In a robot's battery tunnel the pack slides in from the rear, and its front end must be stopped and kept from lifting. The pack is 148 wide, 320 long and 110 mm high, weighs 7 kg and rides on a 1 mm mat on a flat tray. Foam pads 6 mm thick, to be squeezed to 4.5, go between pack and clamp in front and on top; the front one is 48 x 22 mm, with its middle 32 mm above the tray. The tray offers two M4 threads, 30 mm apart across the tunnel and 21.5 mm ahead of the pack's front face, and a ceiling closes the tunnel 134 mm above it. If the robot is stood on its nose for service, the full 70 N comes on this part. Build rate is 200 a year, indoors.

One strip of 3 mm S235, 50 mm wide, does both jobs with two folds: a foot on the tray, an upright before the pack and a lip over it. Laser and brake need no tool of their own for 200 pieces.

Mat, pack and squeezed foam add up to 1 + 110 + 4.5 = 115.5 mm, which is the height under the lip. The lip's top at 118.5 mm stays clear of the ceiling. It reaches 30 mm back, enough for a 22 mm pad.

The foot points away from the pack, so its two screws can be reached from above while the tunnel is open. They lie 17 mm from the upright's face, which with 4.5 mm of foam makes the 21.5 asked for.

At the lower bend 70 N x 32 mm = 2.2 N m gives 30 MPa. The lip's free corners are rounded to 3 mm; the piece is tumbled and zinc-plated.

The model, in FreeCAD:

```python
"""Battery clamp. Its upright stops the battery's front end, its lip keeps that down."""

import FreeCAD as App
import Part
from FreeCAD import Vector

BATTERY = (148, 320, 110)
PAD_T = 6
SQUEEZED = 0.75
MAT_T = 1
CLAMP_W, CLAMP_LIP, CLAMP_FOOT, CLAMP_T, CLAMP_PITCH, CLAMP_HOLE_Y = 50, 30, 26, 3, 30, 17
CLAMP_H = MAT_T + BATTERY[2] + SQUEEZED * PAD_T
CLEAR = {3: 3.4, 4: 4.5, 5: 5.5, 6: 6.6, 8: 9}


def edges_at(shape, points):
    """The edges of a shape that have their middle at one of the points."""
    return [e for e in shape.Edges if any(e.CenterOfMass.distanceToPoint(p) < 0.01 for p in points)]


t = CLAMP_T

# Section of the sheet: lip, upright and foot
section = [
    (-CLAMP_LIP, CLAMP_H),
    (0, CLAMP_H),
    (0, 0),
    (CLAMP_FOOT, 0),
    (CLAMP_FOOT, t),
    (t, t),
    (t, CLAMP_H + t),
    (-CLAMP_LIP, CLAMP_H + t),
]
points = [Vector(-CLAMP_W / 2, y, z) for y, z in section]
clamp = Part.Face(Part.makePolygon(points + points[:1])).extrude(Vector(CLAMP_W, 0, 0))

# Bends with an inner radius of t
clamp = clamp.makeFillet(t, edges_at(clamp, [Vector(0, 0, CLAMP_H), Vector(0, t, t)]))
clamp = clamp.makeFillet(2 * t, edges_at(clamp, [Vector(0, t, CLAMP_H + t), Vector(0, 0, 0)]))

# Corners of the lip
corners = [Vector(x, -CLAMP_LIP, CLAMP_H + t / 2) for x in (-CLAMP_W / 2, CLAMP_W / 2)]
clamp = clamp.makeFillet(3, edges_at(clamp, corners))

# Screw holes in the foot
for x in (-CLAMP_PITCH / 2, CLAMP_PITCH / 2):
    clamp = clamp.cut(Part.makeCylinder(CLEAR[4] / 2, t + 2, Vector(x, CLAMP_HOLE_Y, -1)))

result = clamp
Part.show(result)
```
